This arm lets one drive wheel of a 38 kg indoor robot follow the floor. Datum: the level pivot axis, and the clamp line square to it.

- Pivot: two 8 mm shoulder screws with M6 threads enter the arm's ends, 15 mm outboard and 70 mm inboard of the clamp line.
- Axle clamp: 30 × 44 mm, centred 110 mm behind the pivot, its underside 6 mm above the axis; four M6 screws at 16 × 28 mm.
- Spring: outside 16, bore 11.6 mm, pressing 60 N on top, 70 mm behind the pivot. An 8 mm upright guide runs through it; its 13 mm head stops the droop from below.
- A screw with an 8.5 mm head is fitted from below, 50 mm behind the pivot.
- Swing: 5.2° down, 1.8° up.
- Worst load: 370 N at the tyre, 43 mm outboard of the clamp line; a stop above the clamp takes the upward force.
- One design for both sides; 120 a year.

The upward force goes straight into the stop, so what the arm must resist is twist: 370 N × 43 mm = 16 N m. I make it a flat wishbone, 85 mm wide at the pivot and 30 mm at the clamp, laser-cut from 12 mm 6061 plate. At the spring's slot two strips of about 10 × 12 mm remain, with roughly 30 MPa of shear in them against a shear yield of about 160.

The slot is 11.5 mm long and 9.4 wide. The length lets the arm tilt round its upright guide, yet stays within the spring's 11.6 mm bore, so the coil keeps its seat. A 12 mm hole passes the screw head.

The M6 pivot threads run 15 mm into the plate's edge at mid-thickness, with 3 mm of metal above and below. Their end faces are milled square in one set-up, or the shoulders wouldn't stand in line. With the pivot at mid-thickness and the clamp's threads right through, the arm turns over to serve the other side.

CAD program (FreeCAD, mm):

```python
"""Wheel arm, as fitted on the right: x runs outboard from the clamp line, y back from the pivot axis, and z up from the underside, 6 mm below that axis.
CLAMP_X and the constants that end in _Y are places in the robot."""

import math
import FreeCAD as App
import Part
from FreeCAD import Vector


def grid(dx, dy, x=0, y=0):
    """Four points, dx and dy apart."""
    return [(x + i * dx / 2, y + k * dy / 2) for i in (1, -1) for k in (1, -1)]


WHEEL_Y = -40
PIVOT_Y, SPRING_ARM = -150, 70                            # the last along y from the pivot
LEVER = WHEEL_Y - PIVOT_Y
ARM_T = 12
ARM_SPAN = 85
ARM_NOSE = 12
ARM_WEB = 56
CLAMP_X = 143
CLAMP_L = 30
CLAMP_W = 44
CLAMP_R = 3
CLAMP_HOLES = grid(16, 28)
PIVOT_THREAD = 15
PIVOT_DRILL = 19
KEY_HOLE = 12
DECK_Y = -46
DECK_PITCH = 108
DECK_POSTS = grid(2 * CLAMP_X, DECK_PITCH, 0, DECK_Y)
GUIDE_D = 8  # shoulder diameter, h8


def rounded(corners):
    """A face through corners (x, y, radius), with real arcs."""
    arcs, ends = [], []
    for i, (x, y, radius) in enumerate(corners):
        p = Vector(x, y, 0)
        a, b = ((Vector(*corners[k % len(corners)][:2], 0) - p).normalize() for k in (i - 1, i + 1))
        half = a.getAngle(b) / 2
        run = radius / math.tan(half)
        middle = p + (a + b).normalize() * (radius * (1 / math.sin(half) - 1))
        ends.append((p + a * run, p + b * run))
        arcs.append(Part.Arc(p + a * run, middle, p + b * run).toShape())
    edges = []
    for arc, a, b in zip(arcs, ends, ends[1:] + ends[:1]):
        edges += [arc, Part.LineSegment(a[1], b[0]).toShape()]
    return Part.Face(Part.Wire(edges))


def slot(length, width, y):
    """A face with round ends, its length along y."""
    r, c = width / 2, (length - width) / 2
    return Part.Face(Part.Wire([
        Part.LineSegment(Vector(r, y - c, 0), Vector(r, y + c, 0)).toShape(),
        Part.Arc(Vector(r, y + c, 0), Vector(0, y + c + r, 0), Vector(-r, y + c, 0)).toShape(),
        Part.LineSegment(Vector(-r, y + c, 0), Vector(-r, y - c, 0)).toShape(),
        Part.Arc(Vector(-r, y - c, 0), Vector(0, y - c - r, 0), Vector(r, y - c, 0)).toShape(),
    ]))


def wheel_arm_blank():
    """A wishbone, its pivot along x; turned over, it fits the other side."""
    half, end = CLAMP_L / 2, LEVER + CLAMP_W / 2
    up = Vector(0, 0, ARM_T)
    blank = rounded([(half, -ARM_NOSE, CLAMP_R), (half, end, CLAMP_R), (-half, end, CLAMP_R), (-half, ARM_WEB, 12), (half - ARM_SPAN, ARM_NOSE, CLAMP_R), (half - ARM_SPAN, -ARM_NOSE, CLAMP_R)]).extrude(up)
    blank = blank.cut(slot(GUIDE_D + 3.5, GUIDE_D + 1.4, SPRING_ARM).extrude(up))
    # passes the head of the screw that is fitted from below
    return blank.cut(Part.makeCylinder(KEY_HOLE / 2, ARM_T, Vector(0, DECK_POSTS[1][1] - PIVOT_Y, 0)))


def arm_taps():
    return [(x, LEVER + y) for x, y in CLAMP_HOLES]


def arm_bores():
    """For the pivot's shoulder screws: places, and directions into the arm."""
    outer = CLAMP_L / 2
    return [(Vector(outer, 0, ARM_T / 2), Vector(-1, 0, 0)), (Vector(outer - ARM_SPAN, 0, ARM_T / 2), Vector(1, 0, 0))]


arm = wheel_arm_blank()
for x, y in arm_taps():
    arm = arm.cut(Part.makeCylinder(6 / 2, ARM_T, Vector(x, y, 0)))
for place, direction in arm_bores():
    arm = arm.cut(Part.makeCylinder(3, PIVOT_THREAD, place, direction))
    arm = arm.cut(Part.makeCylinder(2.5, PIVOT_DRILL, place, direction))

result = arm
Part.show(result)
```
